- Closes a quadcopter's left side against grass and knocks. It carries no flight load.
- Datum: frame centre, x left, nose -y, z up from the ground.
- It slides straight down over 5 mm posts at (12.5, ±28). A 3.6 mm peg then comes down into it at (13.3, 69), from a roof whose underside is at z 36.5. The top plate, at z 38, holds it.
- Floor plate: z 8. The camera cage has its outside at x 17.5, waisted to x 15.5 between z 17.5 and 30.5, and its rear at y -57; the panel should lap it.
- Arms leave at 45 degrees at y ±20, with motor leads above them up to z 21. These need a roof.
- The flight controller's edge is at x 18.5. Its USB-C socket is at y 0, z 31.7, with its mouth at x 18.7; the plug's body is 12.35 x 6.5 mm.
- A battery strap passes at y -9 to 11; stowed, it reaches out to x 18.6 and down to z 34.8. A second strap can pass at y 32.5 to 53.5, down to z 35.5.
- Tail housing: flank at x 16.3, from y 75.
- Video transmitter: out to x 19.25, from y 35.75 to 74.25, top at z 14.7.
- 10,000 a year.

The panel will be hit, so it should give and spring back. PA6 does that, and 10,000 a year pays for a mould.

The wall is 1.4 mm, measured sideways, but for four places: 2.3 mm in the large raised field at the rear, 2 mm in the small one ahead of it, 1 mm in the front lap and 0.8 mm in the sunk field round the USB window. It runs at x 16.5 along the body and steps out to 20.5 in the middle, which clears the flight controller's edge by 0.6 mm, the stowed strap by 0.5 mm and the USB-C socket by 0.4 mm. Two faceted hoods roof the motor leads. Their lower edges over the leads run straight sideways at z 21; only the front hood's short underside at z 14, ahead of the arm, leans 5 degrees, where the mould's halves shut on each other. Raised and sunk fields stiffen the flat parts.

Three eyes hang it on posts and peg. The post eyes have 5.4 mm bores, so the panel drops on by hand. Their bores are straight and open, so that cores can form them. The rear eye ends at z 36.5, under the roof that carries the peg.

At the front a lap passes 0.2 mm outside the cage's top on its way down. In place it stands 2.2 mm outside the cage's waist, and that gap stays open to the front, where grass can enter. To close it, a 1 mm lip must turn in from the panel's front edge, behind the cage's rear, to x 14.5 between z 16 and 30. At the rear a tip covers the start of the tail housing, and the lower edge stops at z 15, 0.3 mm above the video transmitter. So the side stays open there from z 8 to 15, and the transmitter's own edge meets grass and knocks. There the wall must step out round the transmitter, to x 19.65 inside, and run on down to z 8. That takes away the transmitter's side air, so its temperature must then be tested. The USB window is 12.6 x 6.8 mm, so the plug's body goes in. The upper edge is notched to z 35.5 for the second strap.

CAD program (CadQuery, mm):

```python
"""Left panel."""

import math
import cadquery as cq

BOTTOM_Z, BOTTOM_T = 6, 2
ARM_Z = BOTTOM_Z + BOTTOM_T
TOP_Z = 38
POST_X = 12.5
POST_Y = 28
POST_D = 5
REAR_LANE, LANE_Z = (32.5, 53.5), TOP_Z - 2.5  # a second strap of the same width passes here
CAGE_OUT = 17.5
CAGE_BACK = -57
EYE_Z = 31.5
EYE_WALL = 1
PANEL_EYE_HOLE = POST_D + 0.4
PEG_X, PEG_Y, PEG_D = 13.3, 69, 3.6  # the peg under the roof holds the panel's rear end
DRAFT = 1
PANEL_X, PANEL_WALL, PANEL_MIDDLE_X, CHEEK_H = 16.5, 1.4, 20.5, 1
CHEVRON_H, CHEVRON_TOP_H, CHEVRON_KNEE_Z, COLLAR_H = 1.5, 0.3, 28, 0.8
HOOD_CREST = [(14, 28.6, 22.1), (31.5, 23, 14.5), (42, 23, 14.5)]  # z, x, y
HOOD_BACK, HOOD_FLANK = (-3.5, -6.5), (-7, 10.5)
PANEL_MIDDLE_Z, PANEL_TIP = (8.5, 40.5), 79
SHUT_OFF = 5  # the front hood's underside at z 14 leans, where the mould's halves shut on each other
PANEL_MIDDLE_TOP, PANEL_REAR_Z, HOOD_Z = 37.5, 15, 20.8
PANEL_FRONT, PANEL_REAR = CAGE_BACK + 0.3, 74.7
LAP_X, LAP_H = CAGE_OUT + 0.2, 1.2  # the lap over the cage passes the cage's top on its way down
USB_Z, USB_WINDOW = 31.7, (12.6, 6.8)  # it takes the standard USB-C plug's body of 12.35 x 6.5
PANEL_VENT = (63.3, 19.5, 2.5)  # y, z, diameter
RX_ROOF_T = 1.5


def inset(corners, distance):
    """The corners of a counterclockwise outline whose edges have moved inward."""
    points, moved = [cq.Vector(*corner) for corner in corners], []
    for k, here in enumerate(points):
        arriving = (here - points[k - 1]).normalized()
        leaving = (points[(k + 1) % len(points)] - here).normalized()
        moved.append(here + (leaving - arriving) * (distance / arriving.cross(leaving).z))
    return moved


def both_sides(half):
    """The corners of a right half, and their mirror image about Y."""
    return half + [(-x, y) for x, y in reversed(half) if x]


def side(x, corners):
    """An outline from corners (y, z) on the plane at x."""
    return cq.Workplane("YZ", origin=(x, 0, 0)).polyline(corners).close()


def plaque(x, height, bevel, corners):
    """A raised field with bevelled edges on a side wall."""
    return side(x, corners).workplane(offset=height).polyline(inset(corners, bevel)).close().loft()


def recess(x, depth, bevel, corners):
    """The solid that sinks such a field into a side wall."""
    return plaque(x, -depth, bevel, corners)


PANEL_EDGE = [(PANEL_FRONT, ARM_Z), (-33.3, ARM_Z), (-33.3, 21), (-19.5, HOOD_Z), (-11, 16.5), (-8, 16.5), (-8, 12.5), (-6, 10.5), (6, 10.5), (8, 12.5), (8, 16.5),
              (11, 16.5), (19.5, HOOD_Z), (33.3, 21), (34.5, 16.5), (38, PANEL_REAR_Z), (PANEL_TIP, PANEL_REAR_Z), (PANEL_TIP, 21.5), (PANEL_REAR, 25.8), (PANEL_REAR, TOP_Z),
              (REAR_LANE[1] + 1, TOP_Z), (REAR_LANE[1], LANE_Z), (REAR_LANE[0], LANE_Z), (REAR_LANE[0] - 0.3, TOP_Z),
              (23, TOP_Z), (19, PANEL_MIDDLE_TOP), (-19, PANEL_MIDDLE_TOP), (-23, TOP_Z),
              (PANEL_FRONT, TOP_Z), (PANEL_FRONT, 27), (-59, 25.5), (-59, 19.5), (PANEL_FRONT, 18)]
PANEL_EYES = [(POST_X, y, PANEL_EYE_HOLE, PANEL_X, TOP_Z) for y in (-POST_Y, POST_Y)] + [(PEG_X, PEG_Y, PEG_D + 0.2, PANEL_X + CHEVRON_TOP_H, TOP_Z - RX_ROOF_T)]


def panel_form(inward=0):
    """The faceted outer face of the left panel, or a face that far inward of it, as a solid that runs on past its edges."""
    (low, high), eaves = PANEL_MIDDLE_Z, HOOD_CREST[0][0]
    middle = side(10, both_sides([(12, low), (12, high)])).extrude(PANEL_MIDDLE_X - 10)
    for way in (-1, 1):  # hoods over the arm roots
        sections = [
            cq.Wire.makePolygon(
                [(x, way * y, z), *[(10, way * (y + dy * (10 - x) / dx), z) for dx, dy in (HOOD_BACK, HOOD_FLANK)]],
                close=True,
            )
            for z, x, y in HOOD_CREST
        ]
        middle = middle.union(cq.Workplane(obj=cq.Solid.makeLoft(sections, True)))
    middle = middle.union(plaque(PANEL_MIDDLE_X, 2, 2, [(-10.5, 7.5), (10.5, 7.5), (10.5, 17), (5.5, 23.5), (-5.5, 23.5), (-10.5, 17)]))  # bulge between the arms

    lean = cq.Plane(
        origin=(PANEL_X + CHEVRON_TOP_H, 0, TOP_Z),
        xDir=(0, 1, 0),
        normal=(TOP_Z - CHEVRON_KNEE_Z, 0, CHEVRON_H - CHEVRON_TOP_H),
    )
    chevron = plaque(PANEL_X, CHEVRON_H, 2, [(36.5, 5), (90, 5), (90, 46), (59.5, 46), (36.5, 21.5)])
    chevron = chevron.cut(cq.Workplane(lean).rect(200, 200).extrude(10))
    wall = (
        side(0, [(-80, -10), (100, -10), (100, 60), (-80, 60)]).extrude(PANEL_X)
        .union(plaque(PANEL_X, CHEEK_H, 1.2, [(-70, 0), (-25.5, 0), (-25.5, 35.5), (-31.5, 29.8), (-70, 29.8)]))  # cheek
        .union(plaque(PANEL_X + CHEEK_H, LAP_H, LAP_H, [(-68, 16.6), (-49.5, 16.6), (-37.8, 28.4), (-68, 28.4)]))  # lap over the cage
        .union(chevron)
        .cut(recess(PANEL_X + CHEVRON_H, CHEVRON_H - CHEVRON_TOP_H, 1.4, [(64.5, 26.8), (88, 26.8), (88, 50.3)]))  # corner behind the chevron
        .union(plaque(PANEL_X, COLLAR_H, 1, [(16, 12), (41, 12), (41, 18.2), (32.5, 27.5), (32.5, 33), (39, 41), (16, 41)]))  # collar round the rear hood
        .cut(recess(PANEL_X, 2, 2.2, [(-62, 32), (-42.5, 32), (-31, 45), (-62, 45)]))  # scoop
    )

    rim = both_sides([(9, low), (9, eaves), (50, eaves), (50, high)])
    return (
        middle.translate((-inward, 0, 0))
        .intersect(plaque(PANEL_X - PANEL_WALL, 15, 15 * math.tan(math.radians(SHUT_OFF)), rim))
        .union(wall.translate((-inward, 0, 0)))
    )


def panel_eye(x, y, hole, wall, top):
    """An eye on the inside of the wall"""
    root, r = wall - 0.2, hole / 2 + EYE_WALL
    plan = [(root, y - r - 0.1), (root, y + r + 0.1), (x - r, y + r - 0.1), (x - r, y - r + 0.1)]
    drafted = plaque(root, -10, 10 * math.tan(math.radians(DRAFT)), [(y - 8, EYE_Z), (y + 8, EYE_Z), (y + 8, top), (y - 8, top)])
    return (
        cq.Workplane("XY", origin=(0, 0, EYE_Z - 1))
        .polyline(plan).close()
        .extrude(top - EYE_Z + 2)
        .edges("|Z and <X").fillet(r - 0.3)
        .intersect(drafted)
    )


panel = (
    panel_form()
    .union(plaque(PANEL_X + CHEVRON_H, 0.9, 0.9, [(54, 10), (85, 10), (85, 26.5), (61.5, 26.5), (54, 19)]))  # field on the chevron
    .union(plaque(PANEL_X, 0.6, 0.6, [(31, 26), (44, 26), (50, 33.5), (31, 33.5)]))  # field ahead of the chevron
    .cut(panel_form(PANEL_WALL))
    .intersect(side(5, PANEL_EDGE).extrude(30))
    .cut(cq.Workplane("XY").box(10, 10, TOP_Z, centered=False).translate((LAP_X - 10, PANEL_FRONT - 10, ARM_Z)))
)
for x, y, hole, wall, top in PANEL_EYES:
    panel = panel.union(panel_eye(x, y, hole, wall, top))
    panel = panel.cut(cq.Workplane("XY", origin=(x, y, TOP_Z)).circle(hole / 2).extrude(-(TOP_Z - EYE_Z + 1)))
panel = panel.cut(recess(PANEL_MIDDLE_X, 0.6, 1.2, both_sides([(7.5, 26), (7.5, 39)])))  # field round the USB window

usb_window = cq.Workplane("YZ", origin=(PANEL_X, 0, USB_Z)).rect(*USB_WINDOW).extrude(6).edges("|X").fillet(1.5)
vent = cq.Workplane("YZ", origin=(PANEL_X, *PANEL_VENT[:2])).circle(PANEL_VENT[2] / 2).extrude(6)
panel = panel.cut(usb_window).cut(vent)

result = panel
```
